Inside a rotating crank, a small gear train is driven by rolling round one gear that stands still. That still gear is your part; 300 a year.

Heights are from the outer face of the fixed collar that holds it. The collar's bore is 18 mm and 7 mm deep. The crank's shaft, 14.8 mm across, turns through the middle. The first planet has 18 teeth of module 1, 20° pressure angle, runs 20 mm from the axis, and occupies heights 5.8 to 13.2. The crank's back wall, from 0.5 to 5.5, has a 25 mm hole, and the crank must slide on over your part during assembly. The crank's hub turns above it at 13.5.

The train passes back 0.57 N m at worst. It runs in grease at under one turn a minute, back and forth, and must not creep round in the collar.

Centres 20 mm apart and an 18-tooth planet of module 1 leave 22 teeth for this one. Its tips are 24 mm across, so the crank's 25 mm hole slides over them.

The tooth force is 0.57/0.011 = 52 N, small for C45 steel, which also suits a press fit. The gear is turned and hobbed. Its hub is 18.02 mm across and knurled, and presses 6.5 mm deep into the collar, so no screw or key is needed in the thin ring round the shaft.

Between hub and teeth the shank is 19.3 mm. That is below the tooth roots, so the hob can run out, and it seats against the collar's face. The 15 mm bore clears the turning shaft by 0.1 mm all round. The teeth are 7 mm wide and end at 12.8, which keeps them 0.7 mm from the hub above.

The model, in CadQuery:

```python
"""Sun gear. The collar's outer face, from which the brief gives heights, is at z = 7.5."""

import math
import cadquery as cq

LEAD_IN = 0.4
GRIP = 0.02
BEARING_FLOAT = 0.2
NECK_END = 0.5
HUB_SEAT_D = 14.8
COLLAR_FACE = 7.5
MODULE = 1
SUN = 22
BACKLASH = 0.08
GEAR_Z = 13.3
GEAR_W = 7.4
SUN_HUB = 18


def polar(r, degrees):
    return r * math.cos(math.radians(degrees)), r * math.sin(math.radians(degrees))


def gear_outline(teeth, module, backlash, z):
    """20 degree involute teeth, the first on +x."""
    pitch, pressure = module * teeth / 2, math.radians(20)
    base, root, tip = pitch * math.cos(pressure), pitch - 1.25 * module, pitch + module
    low = max(base, root + module / 4)
    middle = (low + tip) / 2

    def flank(r, tooth, side):
        a = math.acos(min(base / r, 1))
        half = (math.pi / 2 * module - backlash) / (2 * pitch) + math.tan(pressure) - pressure - math.tan(a) + a
        return polar(r, 360 * tooth / teeth + side * math.degrees(half))

    outline = cq.Workplane("XY", origin=(0, 0, z)).moveTo(*flank(root, 0, -1))
    for k in range(teeth):
        outline = (
            outline.lineTo(*flank(low, k, -1))
            .threePointArc(flank(middle, k, -1), flank(tip, k, -1))
            .threePointArc(flank(tip, k, 0), flank(tip, k, 1))
            .threePointArc(flank(middle, k, 1), flank(low, k, 1))
            .lineTo(*flank(root, k, 1))
            .threePointArc(flank(root, k + 0.5, 0), flank(root, k + 1, -1))
        )
    return outline.close()


start = NECK_END + 0.5
end = GEAR_Z + GEAR_W - 2 * BEARING_FLOAT
width = end - GEAR_Z
hub_r = (SUN_HUB + GRIP) / 2
neck_r = (MODULE * (SUN - 2.5) - 0.2) / 2
tip_r = MODULE * (SUN + 2) / 2
bore_r = (HUB_SEAT_D + 0.2) / 2

blank = (
    cq.Workplane("XZ")
    .polyline([
        (hub_r - LEAD_IN, start),
        (hub_r, start + LEAD_IN),
        (hub_r, COLLAR_FACE),
        (neck_r, COLLAR_FACE),
        (neck_r, GEAR_Z),
        (tip_r - LEAD_IN, GEAR_Z),
        (tip_r, GEAR_Z + LEAD_IN),
        (tip_r, end - LEAD_IN),
        (tip_r - LEAD_IN, end),
        (bore_r + LEAD_IN, end),
        (bore_r, end - LEAD_IN),
        (bore_r, start + LEAD_IN),
        (bore_r + LEAD_IN, start),
    ])
    .close()
    .revolve(360, (0, 0, 0), (0, 1, 0))
    .rotate((0, 0, 0), (0, 0, 1), 180 / SUN)
)

gaps = (
    cq.Workplane("XY", origin=(0, 0, GEAR_Z))
    .circle(MODULE * (SUN / 2 + 2))
    .extrude(width)
    .cut(gear_outline(SUN, MODULE, BACKLASH, GEAR_Z).extrude(width))
)

result = blank.cut(gaps)
```
